At the front of a robotic forearm, a servo that turns the wrist must be held on the end of a square tube, with its output on the tube's axis and pointing forward. From the tube's end face and axis: the tube is 25.4 mm square outside and 19.4 mm inside, with two vertical M3 bolts 5.5 mm behind the end and 5.5 mm to each side; the servo's lug faces stand 7.75 mm ahead, with M2.5 nuts 15 mm to each side at heights of 6, −13 and −30 mm, and between them its back, 24.4 mm wide, comes 3 mm closer to the tube. Hand and payload bend the joint with 1.4 N m, the servo twists it with up to 2.5 N m and warms to 50 °C, and five are made a year.

A plug in the tube and a plate against the servo, printed as one piece of PLA, do the job without a bracket. The plug is 19.2 mm square and 15 mm long, with 0.2 mm of play in the tube. Both M3 bolts cross it and leave 12.4 mm of its width. There 1.4 N m gives 1,400 / (12.4 × 19.2² / 6) = 1.8 MPa. It is printed on its side, so that this bending runs along the layers.

The plate fills the 7.75 mm up to the lugs. A groove 24.7 mm wide lets in the servo's back with 0.2 mm to spare and leaves a 4.55 mm floor. Four M2.5 screws use the two upper rows of nuts, 19 mm apart, so each takes about 37 N from the bending. They enter from the tube's side, and their heads are sunk in the plate just outside the tube's walls.

CAD program (build123d, mm):

```python
"""Servo adapter. Holds the wrist rotation servo across the end of the forearm tube.

X runs forward along the tube's axis from the elbow's axis, and Z up; the tube's end face is at x = 142."""

from collections import namedtuple
from build123d import *

ADD = Mode.ADD
CUT = Mode.SUBTRACT
BOTH = (-1, 1)
HERE = Location()
X = Vector(1, 0, 0)
Z = Vector(0, 0, 1)
CLEAR = {1.6: 1.8, 2: 2.4, 2.5: 2.9, 3: 3.4, 4: 4.5, 6: 6.6}  # ISO 273
FOREARM = 228
BAR = 25.4
HALF = BAR / 2
Servo = namedtuple("Servo", "long wide thick nose lug rows end_y horn circle screw face boss reach")
MX106 = Servo(65.1, 40.2, 46, 14, 19.5, (4, -18, -40), 11, 28, 22, 2.5, 26, 10, 32)
MX28 = Servo(50.6, 35.6, 35.5, 12, 14.75, (6, -13, -30), 8.5, 22, 16, 2, 20.5, 8, 30)
LUG_EDGE = 2.8
PLUG_SIDE = 19.2
PLUG_LONG = 15
FLANGE = 4.5
BOLT_Y = 5.5
BOLT_IN = 5.5
WRIST_WEB = 43  # from the wrist rotation servo's horn to the axis on which the wrist bends
J3_X = FOREARM - WRIST_WEB - MX28.face
FORE_TUBE = (MX106.reach + FLANGE, 142)


def about(half):
    return -half, half


def facing(point, along):
    return Plane(point, z_dir=along).location


def block(xs, ys, zs, mode=ADD, at=HERE, radius=0):
    """A rectangular pad or pocket; radius rounds its corners about Z."""
    with BuildSketch(Plane(at).offset(min(zs))) as outline:
        with Locations((sum(xs) / 2, sum(ys) / 2)):
            size = abs(xs[1] - xs[0]), abs(ys[1] - ys[0])
            RectangleRounded(*size, radius) if radius else Rectangle(*size)
    extrude(outline.sketch, abs(zs[1] - zs[0]), mode=mode)


def boss(start, along, d, long, mode=ADD, at=HERE):
    with BuildSketch(Plane(at * facing(start, along))) as outline:
        Circle(d / 2)
    extrude(outline.sketch, long, mode=mode)


def bore(start, along, d, deep, at=HERE):
    boss(start, along, d, deep, CUT, at)


ALONG = Plane((0, 0, 0), x_dir=Z, z_dir=X).location


def tube_plug(at):
    """The square plug that a link tube is bolted over, along Z of at."""
    with BuildPart(mode=Mode.PRIVATE) as plug:
        block(about(PLUG_SIDE / 2), about(PLUG_SIDE / 2), (0, PLUG_LONG), radius=1)
        chamfer(plug.edges().group_by(Axis.Z)[-1], 0.6)
        for side in BOTH:
            bore((-HALF, side * BOLT_Y, BOLT_IN), X, CLEAR[3], BAR)
    add(at * plug.part)


J3_LUGS = [(side * (MX28.wide / 2 - LUG_EDGE), z) for z in MX28.rows[:2] for side in BOTH]

back, lug = FORE_TUBE[1], J3_X - MX28.lug
with BuildPart() as part:
    block((-18, HALF), about(19), (back, lug), at=ALONG, radius=3)
    block((J3_X - MX28.thick / 2 - 0.2, lug), about(MX28.wide / 2 - 2 * LUG_EDGE + 0.15), about(BAR), CUT)
    tube_plug(Pos(back, 0, 0) * ALONG * Rot(180, 0, 0))
    for y, z in J3_LUGS:
        bore((lug, y, z), -X, CLEAR[2.5], 10)
        bore((lug - 5.2, y, z), -X, 4.9, 3)

result = part.part
```
